This forked head sits at the top of a bolt cutter's right handle and holds two moving parts at once. Take the centre bolt as origin, x outward and y toward the jaws, with the handles closed.

- At (0, 0): the other handle's lug, 10 mm thick with an 8 mm radius. Beside it, your cheeks have a 10 mm radius of room.
- At (18.7, 5.9): the jaw's eye, 10 mm thick with a 6.8 mm radius.
- Both turn on 6.9 mm bolts whose shanks are 17.5 mm long, with 0.3 mm of end play. Bolt heads and washers are up to 10.4 mm across.
- At (19.8, -43.5): the handle tube, 16 mm across, slanting 7.5° outward, its mouth reamed to 11.5 mm for 47 mm.
- At x = 0, near y = -33: the other handle's stop.

Each bolt carries 12 kN and the tube brings 145 N m. A cracked tube joint must not release the handle. Yearly need: 30,000. The furnace takes each piece once.

Both neighbours are 10 mm thick, so one 10.2 mm slot, milled right through, serves them both.

Its floor passes 9 mm from the centre bolt, which clears the lug by 1 mm. It rises 20° toward the ear, still clears the jaw's eye by about 1.3 mm, and leaves the beam some 6 mm deeper under the ear than a level floor would. The slot's root has 1 mm fillets, because the cheeks pull there.

Spot faces bring the fork to 17.2 mm and the cheeks to 3.5 mm. Each cheek bears 6,000 / (3.5 × 6.9) = 250 MPa. Their 8 mm radius fits the room beside the lug.

The body is drop-forged 42CrMo4, 18 mm thick, with its stop lug forged on. A turned 11.45 mm spigot fills 45 mm of the tube, backs the weld and carries the bending if the weld cracks. Head and tube are welded, then hardened together to 40 HRC and powder-coated. Both bolt holes are drilled and reamed in line through the two cheeks.

The part in CadQuery (millimetres):

```python
"""Fork head."""

from math import asin, atan2, cos, hypot, radians, sin, sqrt, tan
import cadquery as cq

TAIL_X = 18.5
TOGGLE = 6.5  # centre bolt below the tail bolts
OVERTRAVEL = 2
SIDE_PLAY = 0.2
DRAFT, CORNER_R = 5, 3
JAW_T = 10
LINK_HOLE = 7
HEAD_T = 18
HEAD_RIM_R, EAR_R, BOSS_R = 3, 7.5, 8
BEAM_W, WAIST_X, WINDOW_X, WINDOW_Y, WINDOW_R = 17.5, 23, 8.5, -10, 5
COLLAR_D, COLLAR_L, FLARE_R, FLARE_ANGLE = 16.5, 14, 12, 50  # the round end, and the curve that leads into it
COLLAR_X, COLLAR_Y, SPLAY = 19.5, -41, 7.5  # middle of the weld to the tube, and its slant
STOP = [(0, -33, 7, 4), (5, -32, 11.5, 7), (10, -29, 19, 11.5), (16.5, -24.5, 31, 15.5)]  # stop lug: x, y, length, thickness
STOP_ROUND = 0.4  # its corners, as a share of the thickness
SEAT_D, SEAT_T = 11.5, 17.2  # spot faces for bolt heads and nuts, and the thickness over them
SLOT_W = JAW_T + SIDE_PLAY
SLOT_FLOOR, SLOT_SLANT, SLOT_ROOT = 9, 20, 1  # the fork's floor from the centre bolt, its rise toward the ear, and its fillets
COLLAR_RIM, WELD_BEVEL, WELD_GAP = 1.5, 45, 1.5  # where the groove begins, its bevel and its open root; the weld fills it flush
SPIGOT_L, SPIGOT_PLAY, SPIGOT_ROOT, SPIGOT_CHAMFER = 45, 0.05, 1.5, 1  # length within the tube, play on the diameter, fillet, lead-in
SOCKET_D = 11.5
LINK = hypot(TAIL_X, TOGGLE)
EAR_ANGLE = atan2(TOGGLE, TAIL_X) - radians(OVERTRAVEL)
EAR = (LINK * cos(EAR_ANGLE), LINK * sin(EAR_ANGLE))  # the tail bolt in a handle head
BOTH_SEATS = [(0, 0), EAR]
COLLAR = cq.Location((COLLAR_X, COLLAR_Y, 0), (0, 0, 1), SPLAY)  # spigot and tube run along its -y
SPIGOT_D = SOCKET_D - SPIGOT_PLAY
SPIGOT_TOP = COLLAR_RIM - (COLLAR_D - SPIGOT_D) / 2 * tan(radians(WELD_BEVEL))
MOUTH = SPIGOT_TOP - WELD_GAP  # of the tube; the welding jig holds it there
SPIGOT_TIP = MOUTH - SPIGOT_L


def forged(outline, thickness, radius):
    """An outline drafted both ways from the parting plane, with rounded edges."""
    return (
        cq.Workplane("XY")
        .placeSketch(outline)
        .extrude(thickness / 2, taper=DRAFT)
        .faces(">Z")
        .edges()
        .fillet(radius)
        .mirror("XY", union=True)
    )


def head_body():
    """What both handle heads share: centre boss, ear, beam, round collar, spigot and stop lug."""
    top_angle = EAR_ANGLE + asin(EAR_R / LINK)
    top_reach = sqrt(LINK**2 - EAR_R**2)
    ear_top = (top_reach * cos(top_angle), top_reach * sin(top_angle))
    beam_end = [
        (COLLAR * cq.Location((way * BEAM_W / 2, -BEAM_W / 2, 0))).toTuple()[0][:2]
        for way in (-1, 1)
    ]
    outline = (
        cq.Sketch()
        .polygon([(0, 0), (0, -BOSS_R), (WINDOW_X, WINDOW_Y), *beam_end, (WAIST_X, EAR[1]), ear_top, (0, 0)])
        .circle(BOSS_R)
        .push([EAR])
        .circle(EAR_R)
        .reset()
        .clean()
        .vertices()
        .filter(lambda v: v.Center().y < WINDOW_Y / 2 or v.Center().x > EAR[0])
        .fillet(WINDOW_R)
        .reset()
        .vertices(cq.selectors.NearestToPointSelector((BOSS_R * cos(top_angle), BOSS_R * sin(top_angle), 0)))
        .fillet(CORNER_R)
        .reset()
    )

    flare = [
        (COLLAR_D / 2 + FLARE_R * (1 - cos(radians(a))), COLLAR_L + FLARE_R * sin(radians(a)))
        for a in (FLARE_ANGLE / 2, FLARE_ANGLE)
    ]
    around_collar = (
        cq.Workplane(cq.Plane(COLLAR))
        .moveTo(COLLAR_D / 2, COLLAR_L)
        .threePointArc(*flare)
        .lineTo(HEAD_T, COLLAR_L)
        .lineTo(HEAD_T, -HEAD_T)
        .lineTo(0, -HEAD_T)
        .lineTo(0, COLLAR_RIM)
        .lineTo(COLLAR_D / 2, COLLAR_RIM)
        .close()
        .revolve(360, (0, 0, 0), (0, 1, 0))
    )

    spigot_profile = (
        cq.Sketch()
        .polygon([
            (0, COLLAR_RIM),
            (0, SPIGOT_TIP),
            (SPIGOT_D / 2, SPIGOT_TIP),
            (SPIGOT_D / 2, SPIGOT_TOP),
            (COLLAR_D / 2, COLLAR_RIM),
            (0, COLLAR_RIM),
        ])
        .vertices(cq.selectors.NearestToPointSelector((SPIGOT_D / 2, SPIGOT_TOP, 0)))
        .fillet(SPIGOT_ROOT)
        .reset()
        .vertices(cq.selectors.NearestToPointSelector((SPIGOT_D / 2, SPIGOT_TIP, 0)))
        .chamfer(SPIGOT_CHAMFER)
        .reset()
    )
    spigot = (
        cq.Workplane(cq.Plane(COLLAR))
        .placeSketch(spigot_profile)
        .revolve(360, (0, 0, 0), (0, 1, 0))
    )

    sections = []
    for x, y, length, thickness in STOP:
        section = cq.Workplane("YZ", origin=(x, y, 0)).rect(length, thickness).val()
        sections.append(section.fillet2D(STOP_ROUND * thickness, section.Vertices()))
    stop = cq.Workplane(obj=cq.Solid.makeLoft(sections))

    return forged(outline, HEAD_T, HEAD_RIM_R).cut(around_collar).union(spigot).union(stop)


def handle_head(seats):
    """A head with its holes and spot faces."""
    holes = cq.Workplane("XY").pushPoints(BOTH_SEATS).circle(LINK_HOLE / 2).extrude(HEAD_T, both=True)
    head = head_body().cut(holes)
    for z in (SEAT_T / 2, -SEAT_T / 2 - HEAD_T):
        head = head.cut(
            cq.Workplane("XY", origin=(0, 0, z)).pushPoints(seats).circle(SEAT_D / 2).extrude(HEAD_T)
        )
    return head


slot = (
    cq.Workplane("XY")
    .box(4 * BEAM_W, 2 * BEAM_W, SLOT_W)
    .edges("|X")
    .fillet(SLOT_ROOT)
    .translate((0, BEAM_W - SLOT_FLOOR, 0))
    .rotate((0, 0, 0), (0, 0, 1), SLOT_SLANT)
)

result = handle_head(BOTH_SEATS).cut(slot)
```
